Two large ball bearings carry a robot on its reducer, and their preload depends on the distance between their inner rings' outer seats. This part takes up the tolerance of that stack.

- It lies round a 325.07 mm spigot, between the upper inner ring and a shoulder of the carrier.
- The inner ring's face runs from 327 to 349 mm in diameter; the shoulder ends at 338 mm.
- The bearing's cage turns outside 358 mm.
- The gap is measured on each unit, with the bearings pressed together by their preload force, and lies between 3.4 and 3.8 mm.
- It passes 29,400 N of thrust and a 20,580 N m tilting moment.
- It turns with the carrier, at 25 rpm at most, in grease, at -10 to 60 °C.
- 5,000 a year, each matched to its unit.

Only the thickness has to be exact, and it differs from unit to unit. A plain flat ring is therefore cut by laser from C45 plate and ground on both faces to the measured gap, nominally 3.6 mm.

The bore of 325.5 mm slips over the spigot. The outside is 343 mm, which covers the whole shoulder and stays 7.5 mm a side from the turning cage.

The loaded face runs from 327 to 338 mm, 5.5 mm wide. The tilting moment puts about 4 x 20,580 / (π x 0.3325²) = 237 kN per metre on it, or 43 MPa, and the thrust adds about 5 MPa. C45 bears that without hardening, so the ring can go from cutting straight to grinding.

The model, in build123d:

```python
"""Preload spacer."""

from build123d import *

SPACER_OD, SPACER_BORE, SPACER_T = 343, 325.5, 3.6  # ground to suit the measured stack, 3.4 to 3.8: it sets the main bearings' preload

with BuildPart() as spacer:
    with BuildSketch():
        Circle(SPACER_OD / 2)
        Circle(SPACER_BORE / 2, mode=Mode.SUBTRACT)
    extrude(amount=SPACER_T)

result = spacer.part
```
